This housing sits on a prosthetic knee and carries a rotor, so that a seated wearer can cross the shank.

Heights run from the root of the knee's pyramid: 11 mm tall, undercut 14° on four sides, on an R28 dome. It must tilt 7° each way. Four M8 x 14 set screws meet its faces squarely at height 7, where it is 15 mm across. For the screw that goes in, the fitter takes M8 x 16 past 2° of tilt and M8 x 18 past 4°, so that 6 mm of thread stay engaged.

Above run a 40 mm rotor flange, 7.4 thick, and two bronze rings, 41.92 across, each 1 mm thick at the flange. The lower ring stands at 12.5. A cap with an M45 x 1 thread, 5.67 tall, closes the top; rotor end play is 0.02 to 0.04. A 4.96 mm plunger leaves the rotor radially at 17.2, toward the other leg, and locks here against 50 N m. A bonded cover with a 48.9 mm bore surrounds it.

Toe load: 184 N m of bending. Sweat and rain. 300 a year.

Two joints meet in one short piece: a clamped pyramid below and a bearing with almost no play above. I turn it from 420 bar and temper it to 34 HRC, for the set screws' threads and the plunger's hole.

The lower face is hollowed to R28 for the dome, and the bore behind it flares to 29 mm so that the pyramid can tilt.

The bearing seat is 42 mm across. From its floor at 12.5 to the cap's shoulder is 1 + 7.4 + 1 + 0.03 = 9.43 mm. Floor, seat and shoulder are ground in one chucking after hardening. That alone does not hold the play: 0.005 mm each way on this depth, on the flange and on each ring add up to 0.02. So the two rings are ground last, as a pair, to the measured gap, which holds the play to 0.01 each way. The cap can then be tightened hard on metal while the rotor keeps its play.

Outside it is 48.6 mm, which leaves 3.3 mm of wall at the plunger. There 50 N m at 22.7 mm radius is 2.2 kN, or about 135 MPa of bearing pressure over the full wall.

The model, in CadQuery:

```python
"""Rotator housing."""

import math
import cadquery as cq

QUARTERS = (0, 90, 180, 270)


def tan(degrees):
    return math.tan(math.radians(degrees))


PYRAMID_NECK = 11.5
PYRAMID_LEAN = 14
PYRAMID_R = 10.5
DOME_R = 28
DOME_DROP = math.sqrt(DOME_R ** 2 - PYRAMID_R ** 2)
RECEIVER_THROAT_R = 12
RECEIVER_BORE_R = 14.5
RECEIVER_FLARE_Z = 7.6
RECEIVER_SEAT_R = 16
RECEIVER_DEEP = 12.5
ALIGN_Z = 7
ALIGN_D = 8


def dome_z(r):
    """Height of the dome at radius r, from the pyramid's root."""
    return math.sqrt(DOME_R ** 2 - r ** 2) - DOME_DROP


MOUTH_Z = dome_z(RECEIVER_SEAT_R)
HOUSING_R, HOUSING_BORE_R, HOUSING_NECK_R, HOUSING_LOW, HOUSING_TOP = 24.3, 21, 21.5, 10, 27.6
RACE = 1
END_PLAY = 0.03
ROTOR_THICK = 7.4
ROTOR_LOW = RECEIVER_DEEP + RACE
LOCK_Z = ROTOR_LOW + ROTOR_THICK / 2
CAP_LOW = ROTOR_LOW + ROTOR_THICK + RACE + END_PLAY  # the housing's shoulder: the cap is tightened on it and leaves the rotor its end play
LOCK_D = 5
THREAD_D, THREAD_PITCH, THREAD_LOW = 45, 1, CAP_LOW + 1

thread_r, core = THREAD_D / 2, (THREAD_D - THREAD_PITCH) / 2
housing = (
    cq.Workplane("XZ")
    .moveTo(RECEIVER_BORE_R, RECEIVER_FLARE_Z)
    .lineTo(RECEIVER_THROAT_R, dome_z(RECEIVER_THROAT_R))
    .radiusArc((RECEIVER_SEAT_R, MOUTH_Z), DOME_R)
    .lineTo(17.5, MOUTH_Z)
    .lineTo(HOUSING_NECK_R, HOUSING_LOW - 2)
    .lineTo(HOUSING_NECK_R, HOUSING_LOW - 0.5)
    .radiusArc((HOUSING_NECK_R + 0.5, HOUSING_LOW), 0.5)
    .lineTo(HOUSING_R - 0.4, HOUSING_LOW)
    .lineTo(HOUSING_R, HOUSING_LOW + 0.4)
    .lineTo(HOUSING_R, HOUSING_TOP)
    .lineTo(thread_r, HOUSING_TOP)
    .lineTo(thread_r, THREAD_LOW)
    .lineTo(core, THREAD_LOW)
    .lineTo(core, CAP_LOW)
    .lineTo(HOUSING_BORE_R, CAP_LOW)
    .lineTo(HOUSING_BORE_R, RECEIVER_DEEP + 0.5)
    .radiusArc((HOUSING_BORE_R - 0.5, RECEIVER_DEEP), 0.5)
    .lineTo(RECEIVER_BORE_R, RECEIVER_DEEP)
    .close()
    .revolve(360, (0, 0, 0), (0, 1, 0))
)

# alignment screw holes, square to the pyramid's faces
lean = math.radians(PYRAMID_LEAN)
align_face = cq.Plane(
    origin=(PYRAMID_NECK / 2 + ALIGN_Z * tan(PYRAMID_LEAN), 0, ALIGN_Z),
    xDir=(0, 1, 0),
    normal=(math.cos(lean), 0, -math.sin(lean)),
)
align_hole = cq.Workplane(align_face).circle(ALIGN_D / 2).extrude(15)
for a in QUARTERS:
    housing = housing.cut(align_hole.rotate((0, 0, 0), (0, 0, 1), a))

# lock pin hole, through the wall on +y
lock_hole = cq.Workplane("XZ", origin=(0, 0, LOCK_Z)).circle(LOCK_D / 2).extrude(-(HOUSING_R + 1))
housing = housing.cut(lock_hole)

result = housing
```
